A flameproof motor must carry its ratings and certificate for life, in solvent vapour and under repeated cleaning.

- The text needs 60 × 30 mm.
- It goes on a milled flat on the motor's side, 40 mm high and 98 mm long. The flat lies 30 mm from the shaft axis and is centred on its height.
- Behind the flat is a bore of 53.5 mm about that axis. Any hole made in the housing must leave 3 mm of metal to the bore.
- 400 a year, with text that differs between motors.

Glue and film would have to outlast solvents, so the plate is metal and riveted: 0.5 mm 5052-H32, laser-cut, which needs no tool for 400 pieces.

It measures 66 × 36 mm. That frames the 60 × 30 mm of text with 3 mm all round, and leaves 2 mm of the flat above and below.

The rivets decide where the holes go. At the middle of the flat the housing wall is only 30 - 26.75 = 3.25 mm thick, too thin for any blind hole. Toward the edges the round bore falls away. The four holes therefore sit in the corners, 1.5 mm from each edge, which puts them 16.5 mm above and below the axis. There a 1.5 mm rivet hole, 4 mm deep, still leaves 3.6 mm of metal.

The plate's holes are 1.7 mm, so they pass the rivets with some play. Its corners are rounded by 1 mm.

CAD program (build123d, mm):

```python
"""Nameplate."""

from build123d import *

PLATE_L = 66
PLATE_H = 36
PLATE_T = 0.5
PLATE_EDGE, PLATE_R, PLATE_HOLE = 1.5, 1, 1.7
PLATE_HOLES = [(i * (PLATE_L / 2 - PLATE_EDGE), j * (PLATE_H / 2 - PLATE_EDGE)) for i, j in ((-1, -1), (1, -1), (1, 1), (-1, 1))]

with BuildPart() as plate:
    with BuildSketch():
        RectangleRounded(PLATE_L, PLATE_H, PLATE_R)
        with Locations(*PLATE_HOLES):
            Circle(PLATE_HOLE / 2, mode=Mode.SUBTRACT)
    extrude(amount=PLATE_T)

result = plate.part
```
